Shaft for a friction hinge; two per drawer, 6,000 a year. Distances in mm are along the axis from the side wall's face, on which nothing may stand proud.

0 to 2.28: fixed leaf with a hexagonal hole, 10 across flats, countersunk to 12.3 at the wall side. The shaft is fastened here for good and must not turn.
3.82 to 5.72: bronze washer, 18 outside, bore 8.1 with two flats 6.1 apart.
5.72 to 8.0: the lid's leaf, bore 8.2, which swings.
8.0 to 9.9: a second washer, the same.
9.9 to 24.1: disc springs for an 8 mm shaft, pressing with 2,450 N.
Then an M8 lock nut, 9.2 long.

The washers pass 3.8 N m to the shaft. When the lid hits its stop, the lid's leaf pushes sideways with 1,300 N. Lightly greased, indoors.

The stack reads straight off as a turned part. The shaft is C45 steel, turned and threaded from bar, then milled and nickel plated.

A hexagonal stub fills the fixed leaf's hole and is riveted into the countersink, flush with the wall. A 15.5 mm collar from 2.28 to 3.82 backs the leaf against the riveting and seats the first washer at its place.

Beyond the collar the shaft is 8 mm with two flats 6 mm apart, which key both washers. The flats run on through the M8 thread, so the washers slide on from the free end. The shaft ends at 35, 1.7 mm past the nut, with a 0.9 mm chamfer to start it.

The weakest place is beside the collar. The sideways push bends it with 1,300 x 3.04 = 3,950 N mm, about 100 MPa, and the springs add 2,450 / 43 = 57 MPa. C45 carries that easily.

The part in CadQuery (millimetres):

```python
"""Hinge shaft."""

import math

import cadquery as cq

SIDES = (-1, 1)
T, PLATE = 1.21, 2.28
web_x = 198
lid_half = 195
nest = 0.3
bezel_half = lid_half - T - nest
shaft_d, flats, shaft_l, shaft_collar = 8, 6, 35, 15.5
hexagon, hexagon_play, rivet_d, rivet_stock = 10, 0.2, 12.3, 0.3  # riveting swells the stub into its hole
washer_t = 1.9
lid_leaf_x = bezel_half - T - PLATE
washer_xs = (lid_leaf_x + PLATE + washer_t, lid_leaf_x)
collar_end = web_x - washer_xs[0]

riveted = True

shaft = (
    cq.Workplane("XY", origin=(0, 0, PLATE))
    .circle(shaft_d / 2)
    .extrude(shaft_l - PLATE)  # M8 at the free end
    .faces(">Z")
    .edges()
    .chamfer(0.9)
)
shaft = shaft.cut(
    cq.Workplane("XY")
    .pushPoints([(0, s * flats) for s in SIDES])
    .box(shaft_d, flats, 3 * shaft_l)
)

collar = (
    cq.Workplane("XY", origin=(0, 0, PLATE))
    .circle(shaft_collar / 2)
    .extrude(collar_end - PLATE)
)
across_flats = hexagon - (0 if riveted else hexagon_play)
stub = (
    cq.Workplane("XY", origin=(0, 0, PLATE))
    .polygon(6, across_flats / math.cos(math.pi / 6))
    .extrude(-PLATE - (0 if riveted else rivet_stock))
)
shaft = shaft.union(collar).union(stub)

if riveted:
    rivet_h = (rivet_d - hexagon) / 2 + 0.1
    rivet = (
        cq.Workplane("XZ")
        .polyline([(0, 0), (rivet_d / 2, 0), (hexagon / 2 - 0.1, rivet_h), (0, rivet_h)])
        .close()
        .revolve(360, (0, 0), (0, 1))
    )
    shaft = shaft.union(rivet)

result = shaft
```
